Below the arm of a gantry robot hangs a small vacuum gripper. Four equal posts join its 8 mm top flange to its manifold block and leave space between them for the vacuum ejector.

The posts stand at ±31 and ±21 mm from the gripper's axis. The flange is countersunk for M8 × 20 screws from above. The manifold has M8 threads, 20 mm deep, from above. The ejector is 30 × 44 mm, 30 along the 31 mm direction, and 118 mm high with its hose fitting; the sensor plug beside the fitting reaches 132 mm, and its 5 mm lead turns in with the hose. Above the fitting, keep at least 80 mm for an 8 mm hose that turns in from the side, and for fingers.

What hangs on the posts, part included, weighs 7 kg, and a hard stop pushes it sideways with 120 N, along the 21 mm direction and about 200 mm below the manifold's top. Fitters have only open spanners here. The hall has oil mist. 240 a year.

The ejector's 118 mm and at least 80 mm above it set the length; 205 mm leaves 87 mm for hose and fingers, and 73 mm over the sensor plug for its lead.

Hexagon bar, 14 mm across flats, is a post and its own spanner grip in one, so only the ends need turning. Its corners stay about 8 mm from the ejector. The lower end is an M8 stud, 14 mm long, for the manifold. A relief at its shoulder lets the post seat squarely. The upper end is tapped M8, 20 mm deep, and takes the 12 mm of screw that come through the flange.

In a hard stop each post carries 30 N and bends in an S, with 30 × 205 / 2 = 3.1 N m at its ends. The push acts well below the posts, so it also tilts the gripper: 120 × (0.2 + 0.205 / 2) = 36 N m, which two posts a side, 42 mm apart, take as 430 N of pull or push each. The weakest section is the relief, 6.25 mm across. Bending brings it about 130 MPa and the pull 14 MPa, together about 140 MPa if the shoulder helps nothing. C45 takes that with room to spare, where the relief in aluminium would be marginal for repeated stops. Blackening and the oil mist keep off rust.

The part in CadQuery (millimetres):

```python
"""Tool post."""

import math

import cadquery as cq

PITCH = {5: 0.8, 6: 1, 8: 1.25, 10: 1.5, 12: 1.75, 16: 2}
CORE = {5: 4.2, 6: 5, 8: 6.8, 10: 8.5, 12: 10.2, 16: 14}  # tap drill
TAPPED = {5: 13, 6: 15, 8: 20}  # length of a blind thread
STALK_L = 205
STALK_HEX = 14
STALK_THREAD = 14


def lathed(points):
    """Revolves (radius, z) points about z."""
    return cq.Workplane("XZ").polyline(points).close().revolve(360, (0, 0), (0, 1))


def tapped(places, d):
    """Blind thread at the current places, drilled three pitches deeper."""
    return places.cboreHole(CORE[d], d, TAPPED[d], TAPPED[d] + 3 * PITCH[d])


def hexagon(across, z0, z1):
    return (
        cq.Workplane("XY", origin=(0, 0, z0))
        .polygon(6, across / math.cos(math.pi / 6))
        .extrude(z1 - z0)
    )


def threaded_end(d, length, relief):
    """Profile of a male thread below z = 0, with or without a relief at the shoulder."""
    pitch = PITCH[d]
    r, neck = d / 2, d / 2 - 0.7 * pitch
    root = [(neck, 0), (neck, -2 * pitch), (r, -2 * pitch)] if relief else [(r, 0)]
    return [(0, 0), *root, (r, 0.7 * pitch - length), (neck, -length), (0, -length)]


post = hexagon(STALK_HEX, 0, STALK_L).union(lathed(threaded_end(8, STALK_THREAD, True)))
post = tapped(post.faces(">Z").workplane(origin=(0, 0, STALK_L)), 8)

result = post
```
